To know where a trolling motor points, a magnet gear follows the steering motor's shaft. This small pinion drives it. The shaft turns 320° each way from centre, and the magnet gear, on a post 48.75 mm away, must stay within one turn over that whole range; it will be cut to match the pinion. The pinion's seat is an 8 mm shaft end with a flat 3.5 mm from the axis, 5 mm long between a shoulder and a clip. It carries next to no torque, but play on the shaft would show up as steering error. It runs without maintenance in a closed housing, and 3,000 are made a year.

The shaft's range is 640°, so the pinion must gear down by at least 1.8. With 14 teeth against 51 the magnet turns 176°, well within one turn, and module 1.5 fits the 48.75 mm centres.

Fourteen teeth would be undercut at standard proportions. A profile shift of +0.3 prevents that and thickens their roots; the mating gear takes -0.3, so the centres stay put.

With hardly any load, acetal is strong enough and runs dry. It is moulded, D-shaped bore included, which leaves nothing to machine. The bore is 7.91 mm, 0.09 mm under the shaft, so the pinion presses on without play, and the flat keeps it from slipping round. Its 5 mm thickness fills the seat up to the clip.

The model, in CadQuery:

```python
"""Sensor pinion."""

import math
import cadquery as cq


def polar(r, angle):
    return r * math.cos(math.radians(angle)), r * math.sin(math.radians(angle))


SENSE_MODULE = 1.5
SENSE_PINION_TEETH = 14


def teeth(module, count, shift=0.0, backlash=0.15, phase=0.0):
    """The outline of a 20 degree involute spur gear, one tooth at the angle phase."""
    pitch_r, pressure = module * count / 2, math.radians(20)
    base_r, tip_r, root_r = pitch_r * math.cos(pressure), pitch_r + module * (1 + shift), pitch_r - module * (1.25 - shift)
    involute = lambda a: math.tan(a) - a
    thick = module * (math.pi / 2 + 2 * shift * math.tan(pressure)) - backlash
    half = lambda r: math.degrees(thick / (2 * pitch_r) + involute(pressure) - involute(math.acos(min(base_r / r, 1))))
    start_r = max(base_r, root_r)
    mid_r = (start_r + tip_r) / 2
    outline = cq.Workplane("XY").moveTo(*polar(root_r, phase - half(start_r)))
    for k in range(count):
        at = lambda r, a: polar(r, phase + k * 360 / count + a)
        if start_r > root_r:
            outline = outline.lineTo(*at(start_r, -half(start_r)))
        outline = (
            outline.threePointArc(at(mid_r, -half(mid_r)), at(tip_r, -half(tip_r)))
            .threePointArc(at(tip_r, 0), at(tip_r, half(tip_r)))
            .threePointArc(at(mid_r, half(mid_r)), at(start_r, half(start_r)))
        )
        if start_r > root_r:
            outline = outline.lineTo(*at(root_r, half(start_r)))
        outline = outline.threePointArc(at(root_r, 180 / count), at(root_r, 360 / count - half(start_r)))
    return outline.close()


TIP_D, TIP_FLAT = 8, 3.5  # the shaft end that carries the pinion: its diameter, and its flat's distance from the axis


def d_bore(length):
    flat = cq.Workplane("XY").box(TIP_D + TIP_FLAT, 2 * TIP_D, length + 2, centered=False).translate((-TIP_D, -TIP_D, -1))
    return cq.Workplane("XY", origin=(0, 0, -1)).circle((TIP_D - 0.09) / 2).extrude(length + 2).intersect(flat)


pinion = teeth(SENSE_MODULE, SENSE_PINION_TEETH, 0.3, 0.25).extrude(5).cut(d_bore(5))

result = pinion
```
